This housing holds the ball joint that ties a steering cylinder to the truck's frame. Zero is the ball's centre; the stud points along +z and the cylinder lies square to it.

- The cylinder's steel end cap, 72 mm in diameter, has its flat face 43 mm from zero. The joint to it carries 39 kN push and 37 kN pull.
- Two bronze shells, 50.05 mm outside, fill z = -13 to 13 with a press fit and need a shoulder at +13.
- Behind them come a 49.9 mm spacer and a domed steel cover, 53.8 mm across and 3 mm thick, with its inner face at z = -18.5. The cover must press on the spacer alone and stay shut for good.
- The stud's neck is 29 mm, flaring to 32.2 mm from z = 22 to 28. It needs 10 degrees of tilt and a stop soon after.
- A rubber boot grips a 47 mm seat from z = 17 to 21.

It faces mud and salt. We need 4,000 a year.

At this volume a forging die pays, and S355 forges, welds and can be rolled over. The 71 mm belly and the neck stay as forged, parted at z = 0; socket and shoulders are turned.

The neck is 32 mm in diameter and reaches the cap's face, where it is friction welded over its whole 804 mm². The push gives 49 MPa, and the belly clears the cap by 7.5 mm.

The socket is 50 mm, held to 0.01 mm for the press fit, with a short lead-in. It ends on the shoulder at 13 mm. A 42 mm throat lets the stud tilt 12 degrees before it touches.

For the cover there is a 54 mm counterbore with its step at z = -18.2, 0.3 mm clear, so the cover lands on the spacer. A 3 mm rim round it is rolled inward to 43 mm after filling and closes the joint.

The boot's seat is a 4 mm wide groove, with a 51 mm lip beyond it so that the boot can't slide off.

The part in CadQuery (millimetres):

```python
"""Joint housing. With rim_h, the rim still stands straight, as it is before it is rolled over the cover."""

import math

import cadquery as cq

BARREL_L = 574
CAP_T = 10
JOINT_AT, HOUSING_D, BELLY_R, SHOULDER_AT = 627, 71, 43, 17
NECK_D, NECK_L, NECK_BLEND = 32, JOINT_AT - BARREL_L - CAP_T, 4  # its whole end is friction welded to the cap; the burn-off is left out
RIM_D, RIM_ID, RIM_T = 60, 43, 3
COVER_AT = -18.5
COVER_D, COVER_T = 54, 3
SOCKET_D = 50
THROAT_D, THROAT_AT = 42, 22.5  # the throat stops the tilt
SEAT_TO = 13
STEP_AT = COVER_AT + 0.3  # clear of the cover, which lands on the spacer alone
SOCKET = [(COVER_D, COVER_AT - COVER_T), (COVER_D, STEP_AT), (SOCKET_D + 0.6, STEP_AT), (SOCKET_D, STEP_AT + 1), (SOCKET_D, SEAT_TO),
          (THROAT_D, SEAT_TO), (THROAT_D, THROAT_AT)]
BOOT_GROOVE, BOOT_LIP_D = (47, SHOULDER_AT, 4), 51


def solid(outline):
    """The turned solid inside (diameter, z) points."""
    points = [(0, outline[0][1]), *[(d / 2, z) for d, z in outline], (0, outline[-1][1])]
    return cq.Workplane("XZ").polyline(points).close().revolve(360, (0, 0, 0), (0, 1, 0))


def band(d, z, width, to):
    """A groove or plain ring, from one diameter to another."""
    return cq.Workplane("XY", origin=(0, 0, z)).circle(to / 2).circle(d / 2).extrude(width)


def housing_body(neck_l):
    """The belly and neck as they are forged, parted at z = 0, between the two turned shoulders."""
    half_h = 1.5 * SHOULDER_AT
    end_r = HOUSING_D / 2 - BELLY_R + math.sqrt(BELLY_R**2 - half_h**2)
    belly = (
        cq.Workplane("XZ")
        .moveTo(0, -half_h)
        .lineTo(end_r, -half_h)
        .threePointArc((HOUSING_D / 2, 0), (end_r, half_h))
        .lineTo(0, half_h)
        .close()
        .revolve(360, (0, 0, 0), (0, 1, 0))
    )
    neck = cq.Workplane("YZ").circle(NECK_D / 2).extrude(-neck_l)
    return (
        belly.union(neck)
        .edges("%BSPLINE")
        .fillet(NECK_BLEND)
        .intersect(cq.Workplane("XY").cylinder(2 * SHOULDER_AT, HOUSING_D))
    )


rim_h = None

under = COVER_AT - COVER_T
boot_lip = cq.Workplane("XY", origin=(0, 0, SHOULDER_AT)).circle(BOOT_LIP_D / 2).extrude(THROAT_AT - SHOULDER_AT)
rim_wall = cq.Workplane("XY", origin=(0, 0, under)).circle(RIM_D / 2).extrude(-SHOULDER_AT - under)
if rim_h:
    rim = band(COVER_D, under, -rim_h, RIM_D)
else:
    rim = band(RIM_ID, under, -RIM_T, RIM_D).faces("<Z").edges().fillet(RIM_T - 0.5)

result = (
    housing_body(NECK_L)
    .union(boot_lip)
    .cut(band(*BOOT_GROOVE, BOOT_LIP_D))
    .union(rim_wall)
    .cut(solid(SOCKET))
    .union(rim)
)
```
